- Passes the drive for one wrist joint of a painting robot round a bend. 200 a year.
- Datum: the apex where the two gear axes cross; distances run back along this gear's axis.
- Mate: 25 teeth, module 2.5, 20°, addendum 0.8 module, face 6 mm, pitch cone 60°. Ratio 1:1.
- Driven by a tube 28 mm outside, whose end lies at 28 mm.
- Carries, inside, the outer ring of a 25 × 32 × 4 bearing at 22 to 26 mm. A smaller shaft runs in it.
- Runs in a 35 × 47 × 7 bearing at 37 to 44 mm. A shim of 0.3 to 0.7 mm in front of it sets the mesh.
- Room: 66 mm bore.
- 3 Nm at most, 3,120 rpm, in grease.

One piece holds the teeth, both bearing seats and the tube, so all run true to each other. The teeth copy the mate: 25 of module 2.5 on a 60° cone. Their tips measure 64.5 mm across and clear the 66 mm bore.

Strength is no problem: 3 Nm at the 28.6 mm mean radius is 105 N, or roughly 20 MPa at the tooth root. Wear and noise matter more, since the heel runs at π × 0.0625 × 52 = 10 m/s. Hence 42CrMo4: turned, teeth milled, induction-hardened, ground and lapped with the mate.

In front is a 32 mm seat for the inner bearing. Behind it a 26 mm lip stops the tube. The hub is 38 mm across, which leaves 5 mm of wall for one M5 set screw; retaining compound helps it hold. The hub ends at 36.5 mm, as a shoulder for a nominal 0.5 mm shim, and goes on as the 35 mm journal.

CAD program (CadQuery, mm):

```python
"""Tube bevel."""

import math
import cadquery as cq

PRESS = 0.015
BOND = 0.02  # the gap for retaining compound, off a shaft or on a seat
LEAD = 0.5
WRIST_SLANT = 60
THIN_WIDTH = 7
MIDDLE_BEARING = (35, 47, THIN_WIDTH)
BEVEL_BEARING = (25, 32, 4)
BACKLASH = 0.08
TUBE_D = 28
BEVEL_MODULE = 2.5
BEVEL_TEETH, BEVEL_FACE = 25, 6
BEVEL_ADDENDUM, BEVEL_FLANK, BEVEL_DEDENDUM = 0.8, 0.9, 1.12  # stub teeth, in modules
SHIM = 0.5
CONE = math.radians(90 - WRIST_SLANT / 2)
CONE_DISTANCE = BEVEL_MODULE * BEVEL_TEETH / 2 / math.sin(CONE)
TUBE_BEVEL_STOP = 28
BEVEL_FRONT_Z = 18
BEVEL_BEARING_Z = 22
BEVEL_JOURNAL_Z = 37
BEVEL_BEARING_TO = BEVEL_BEARING_Z + BEVEL_BEARING[2]
BEVEL_SEAT_D = BEVEL_BEARING[1] + BOND
BEVEL_JOURNAL_D = MIDDLE_BEARING[0] + PRESS
TUBE_HUB_R, TUBE_BEVEL_TO = TUBE_D / 2 + 5, BEVEL_JOURNAL_Z + THIN_WIDTH
SET_SCREW_D, SET_SCREW_Z = 5, 32.5


def on_cone(height, inward=0):
    """(radius, z from the apex) of a point so many modules above the pitch cone, so far in from the heel."""
    along = CONE_DISTANCE - inward
    up = height * BEVEL_MODULE * along / CONE_DISTANCE
    return along * math.sin(CONE) + up * math.cos(CONE), along * math.cos(CONE) - up * math.sin(CONE)


def bevel_crown(front_z, back_z):
    """A bevel blank from its recessed front face over toe, face cone and heel to its back."""
    toe, heel = on_cone(BEVEL_ADDENDUM, BEVEL_FACE), on_cone(BEVEL_ADDENDUM)
    return [
        (toe[0] - (front_z - toe[1]) / math.tan(CONE), front_z),
        toe,
        heel,
        (heel[0] - (back_z - heel[1]) / math.tan(CONE), back_z),
    ]


def half_tooth(module, teeth, radius):
    """Half the angle that an involute tooth of 20 degrees takes at a radius."""
    pressure, pitch = math.radians(20), module * teeth / 2
    slope = math.acos(min(pitch * math.cos(pressure) / radius, 1))
    return (math.pi * module / 2 - BACKLASH) / (2 * pitch) + math.tan(pressure) - pressure - math.tan(slope) + slope


def bevel_gap(size):
    """The outline of the gap on +x, square to the pitch cone: flank, root, flank. The flanks are the involutes of the back cone."""
    back = CONE_DISTANCE * math.tan(CONE)
    teeth = 2 * back / BEVEL_MODULE
    flank = []
    for height in (BEVEL_ADDENDUM + 0.2, 0, -BEVEL_FLANK):
        radius = back + height * BEVEL_MODULE
        angle = math.pi / teeth - half_tooth(BEVEL_MODULE, teeth, radius)
        flank.append(((radius * math.cos(angle) - back) * size, radius * math.sin(angle) * size))
    other = [(x, -y) for x, y in reversed(flank)]
    along = CONE_DISTANCE * size
    plane = cq.Plane(
        origin=(along * math.sin(CONE), 0, along * math.cos(CONE)),
        xDir=(math.cos(CONE), 0, -math.sin(CONE)),
        normal=(math.sin(CONE), 0, math.cos(CONE)),
    )
    return (
        cq.Workplane(plane)
        .moveTo(*flank[0])
        .threePointArc(flank[1], flank[2])
        .threePointArc((-BEVEL_DEDENDUM * BEVEL_MODULE * size, 0), other[0])
        .threePointArc(other[1], other[2])
        .close()
        .val()
    )


profile = [
    (TUBE_D / 2, TUBE_BEVEL_STOP),
    (13, TUBE_BEVEL_STOP),
    (13, BEVEL_BEARING_TO + 0.5),
    (14.5, BEVEL_BEARING_TO + 0.5),
    (14.5, BEVEL_BEARING_TO),
    (BEVEL_SEAT_D / 2, BEVEL_BEARING_TO),
    (BEVEL_SEAT_D / 2, BEVEL_FRONT_Z + 0.3),
    (BEVEL_SEAT_D / 2 + 0.3, BEVEL_FRONT_Z),
    *bevel_crown(BEVEL_FRONT_Z, BEVEL_BEARING_Z),
    (TUBE_HUB_R, BEVEL_BEARING_Z + 2),
    (TUBE_HUB_R, BEVEL_JOURNAL_Z - SHIM - 0.3),
    (TUBE_HUB_R - 0.3, BEVEL_JOURNAL_Z - SHIM),
    (BEVEL_JOURNAL_D / 2, BEVEL_JOURNAL_Z - SHIM),
    (BEVEL_JOURNAL_D / 2, TUBE_BEVEL_TO - LEAD),
    (BEVEL_JOURNAL_D / 2 - LEAD, TUBE_BEVEL_TO),
    (TUBE_D / 2 + 0.3, TUBE_BEVEL_TO),
    (TUBE_D / 2, TUBE_BEVEL_TO - 0.3),
]
blank = cq.Workplane("XZ").polyline(profile).close().revolve(360, (0, 0), (0, 1))

gap = cq.Solid.makeLoft([bevel_gap(0.7), bevel_gap(1.05)], True)
gaps = cq.Workplane("XY").polarArray(0, 0, 360, BEVEL_TEETH).eachpoint(lambda loc: gap.moved(loc))

set_screw_hole = (
    cq.Workplane("YZ", origin=(0, 0, SET_SCREW_Z))
    .circle(SET_SCREW_D / 2)
    .extrude(TUBE_HUB_R + 1)
)

result = blank.cut(gaps).cut(set_screw_hole)
```
